Depths in mm below the inlet face.

- Job: hangs a 3 kg vacuum pump from a chamber, encloses its rotor and clamps a stack of rings onto the base.
- Chamber: plain JIS VF65 flange. The casing's own is JIS VG65, 145 outside, four 12 holes on 120 at 45°, groove 85 to 95, 3 deep. M10 bolts, with heads or nuts under the flange.
- Rotor: 83 across, top at 7, in a shroud of 84.5.
- Ring stack: 91.9 outside, from 8.75 to 81. It must take the whole clamping force.
- Base: spigot 91.9 from 81 to 88, then a 113 mm body. O-ring 89 x 2 on the spigot, between 82.8 and 85.5.
- From the base: four M4 screws on 104 at 45°, tips at 81; four 5 mm dowels on 104 at 55°, tops at 78.
- Loads: 1 bar outside; 870 N m if the rotor seizes.
- Quantity: 600 a year.

The ring stack must be clamped, so the casing may not touch the base. Its lower face stops at 87.5 mm, leaving a 0.5 mm seam, and the shoulder at 8.75 mm presses on the rings. Bore and shoulder are turned in one chucking from 6061-T6 hollow bar.

The 84.5 mm shroud can't run up to the face: it would leave 0.25 mm of metal inside the 85 mm groove. A lip of 80 mm bore leaves 2.5 mm, and is also too small for the rotor to pass.

The neck is 100 mm outside. That gives a 4 mm wall and 10 mm from bolt centre to neck, enough for an M10 head. Lower down the body widens to 113 mm to hold screws and dowels. The dowel holes are 5.2 mm, so the casing slides on by hand.

The bore's mouth opens to 93.4 mm, wider than the 93 mm O-ring, and eases it in.

The part in FreeCAD (millimetres):

```python
"""Casing. z = 0 is its lower face, 87.5 mm below the inlet face, and z runs up toward the inlet.

Heights in the pump (HEIGHT, ROTOR_TOP, BASE_TOP and the names in _Z) count up from the pump's underside, 145 mm below the inlet face.
"""

import math
import FreeCAD as App
import Part
from FreeCAD import Vector

EDGE = 0.5  # usual chamfer
PITCH = {2: 0.4, 2.5: 0.45, 3: 0.5, 4: 0.7, 5: 0.8, 6: 1}
HEIGHT, FLANGE_D, FLANGE_T, INLET_D, INLET_LIP = 145, 145, 12, 80, 5.5
FLANGE_PCD, FLANGE_HOLE = 120, 12
INLET_GROOVE = (85, 95, 3)  # inside, outside, deep
NECK_D, BODY_D, CONE_Z, BASE_TOP, SEAM = 100, 113, 77, 57, 0.5  # the seam stays open, so the casing clamps the stator stack
CASING_PCD, CASING_TAP = 104, 9
DOWEL_CLEAR = 5.2
DOWEL_DEEP = 11
STACK_D = 92
ROTOR_TOP = 138
TIP_D = 83
INLET_ROW = (7, 40, 48, 30)
UPPER_ROW, MIDDLE_ROW, LOWER_ROW = (4.5, 30, 54, 30), (3, 25, 58, 27), (3, 20, 64, 24)
UPPER_STATOR, LOWER_STATOR = (4.5, 35, 52, 28), (3, 20, 62, 28)
ROWS = [INLET_ROW, UPPER_ROW, MIDDLE_ROW] + 3 * [LOWER_ROW]
STATORS = 2 * [UPPER_STATOR] + 3 * [LOWER_STATOR]
GAP = 0.75
SHEET = 0.5
CASING_Z = BASE_TOP + SEAM
ROW_Z = [ROTOR_TOP - sum(r[0] for r in ROWS[:i + 1] + STATORS[:i]) - 2 * GAP * i for i in range(len(ROWS))]
STATOR_Z = [z - GAP - stator[0] for z, stator in zip(ROW_Z, STATORS)]
SPACER_Z = [z + SHEET for z in STATOR_Z]
UPPER_SPACER_H = STATOR_Z[0] - SPACER_Z[1]
SHOULDER_Z = SPACER_Z[0] + UPPER_SPACER_H
SHROUD_D = TIP_D + 2 * GAP


def bolt_circle(pcd, count=4, start=45):
    turns = [math.radians(start + 360 * i / count) for i in range(count)]
    return [(pcd / 2 * math.cos(a), pcd / 2 * math.sin(a)) for a in turns]


FLANGE_AT = bolt_circle(FLANGE_PCD)
CASING_AT = bolt_circle(CASING_PCD)
DOWEL_AT = bolt_circle(CASING_PCD, 4, 55)


def above(datum, *corners):
    """Corners (diameter, height in the pump, chamfer if any), measured from a piece's own end face."""
    return [(d, z - datum, *size) for d, z, *size in corners]


def turned(corners):
    """The revolve of corners (diameter, z, chamfer if any)."""
    places = [Vector(c[0] / 2, 0, c[1]) for c in corners]
    points = []
    for i, (d, z, *size) in enumerate(corners):
        if size:
            for neighbour in (places[i - 1], places[(i + 1) % len(places)]):
                points.append(places[i] + (neighbour - places[i]).normalize() * size[0])
        else:
            points.append(places[i])
    half = Part.Face(Part.makePolygon(points + points[:1]))
    return half.revolve(Vector(0, 0, 0), Vector(0, 0, 1), 360)


def ring(inside, outside, high):
    return turned([(inside, 0), (outside, 0), (outside, high), (inside, high)])


def face_groove(inside, outside, deep):
    return ring(inside, outside, -deep)


def blind_hole(d, deep, core, further):
    """A tapped or reamed hole below z = 0, whose core is drilled further."""
    floor = -deep - further
    return turned([(0, 0), (0, floor - 0.18 * core), (core, floor), (core, -deep), (d, -deep), (d, 0)])


def tapped(d, deep):
    return blind_hole(d, deep, d - PITCH[d], 3 * PITCH[d])


CASING_OUT = above(CASING_Z, (BODY_D, CASING_Z, 0.2), (BODY_D, CONE_Z), (NECK_D, CONE_Z + (BODY_D - NECK_D) / 2),
                   (NECK_D, HEIGHT - FLANGE_T), (FLANGE_D, HEIGHT - FLANGE_T, EDGE), (FLANGE_D, HEIGHT, EDGE))
CASING_IN = above(CASING_Z, (STACK_D + 1.4, CASING_Z), (STACK_D, CASING_Z + 1.8), (STACK_D, SHOULDER_Z),
                  (SHROUD_D, SHOULDER_Z), (SHROUD_D, HEIGHT - INLET_LIP), (INLET_D, HEIGHT - INLET_LIP), (INLET_D, HEIGHT, EDGE))

casing = turned(CASING_OUT + CASING_IN[::-1])
top = HEIGHT - CASING_Z
casing = casing.cut(face_groove(*INLET_GROOVE).translated(Vector(0, 0, top)))
for x, y in FLANGE_AT:
    casing = casing.cut(Part.makeCylinder(FLANGE_HOLE / 2, FLANGE_T, Vector(x, y, top - FLANGE_T)))
tap = tapped(4, CASING_TAP).rotated(Vector(0, 0, 0), Vector(1, 0, 0), 180)
for x, y in CASING_AT:
    casing = casing.cut(tap.translated(Vector(x, y, 0)))
for x, y in DOWEL_AT:
    casing = casing.cut(Part.makeCylinder(DOWEL_CLEAR / 2, DOWEL_DEEP, Vector(x, y, 0)))

result = casing
Part.show(result)
```
